Holding a robot's side door shut takes a spring plunger near the top of the front post; this bracket carries it. Datum: the plunger's upright axis and the face on which its hexagon seats; x forward, y outward.

- Plunger: M16 × 1.5, 26 mm of thread, hexagon 19 mm across flats, screwed in from below.
- Its pin enters a lug on the door that begins 27 mm above the seat.
- Post: 30 mm square tube with 4 mm corners. Its front face is at x -40, from y 35 to 65.
- The door's skin lies at y 67.
- The pin holds about 0.3 kN sideways when the breaker shakes the door.
- Order quantity: 60 a year, half of them used turned over.

The plunger stands 40 mm ahead of the post and well inboard of it, so the bracket is a short arm lying flat. Sideways load then bends it edge-on, where it is stiff, and 0.3 kN is little.

Thickness follows from the thread: 10 mm gives the M16 × 1.5 more than six turns and still leaves the lug 17 mm above the plate. S235 is enough and welds to the tube without trouble.

Round the thread the outline is an eye of 20 mm radius. That gives the hexagon a full seat and leaves 12 mm of steel beside the hole. From there it runs to the post's front face and ends at y 61, where the tube's corner begins to round, so the seam ends on flat metal there. This also keeps it 6 mm inside the door's skin.

The plate is symmetrical through its thickness, so one laser-cut blank, drilled and tapped, serves both sides.

The model, in OpenSCAD:

```openscad
// Latch bracket.

$fn = 96;

TUBE = 30;
FRONT_POST_X = 130;
POST_Y = 380;
LATCH_AT = [185, 330];
LATCH_BRACKET_T = 10;
LATCH_LUG = [40, 8];
LATCH_D = 16;

eps = 0.01;

post = FRONT_POST_X + TUBE / 2 - LATCH_AT[0];
side = POST_Y + TUBE / 2 - 4 - LATCH_AT[1];
r = LATCH_LUG[0] / 2;

module outline() {
    hull() {
        circle(r);
        polygon([[post + 15, side], [post, side], [post, side - TUBE]]);
    }
}

difference() {
    linear_extrude(LATCH_BRACKET_T)
        outline();
    translate([0, 0, -eps])
        cylinder(d = LATCH_D, h = LATCH_BRACKET_T + 2 * eps);
}
```
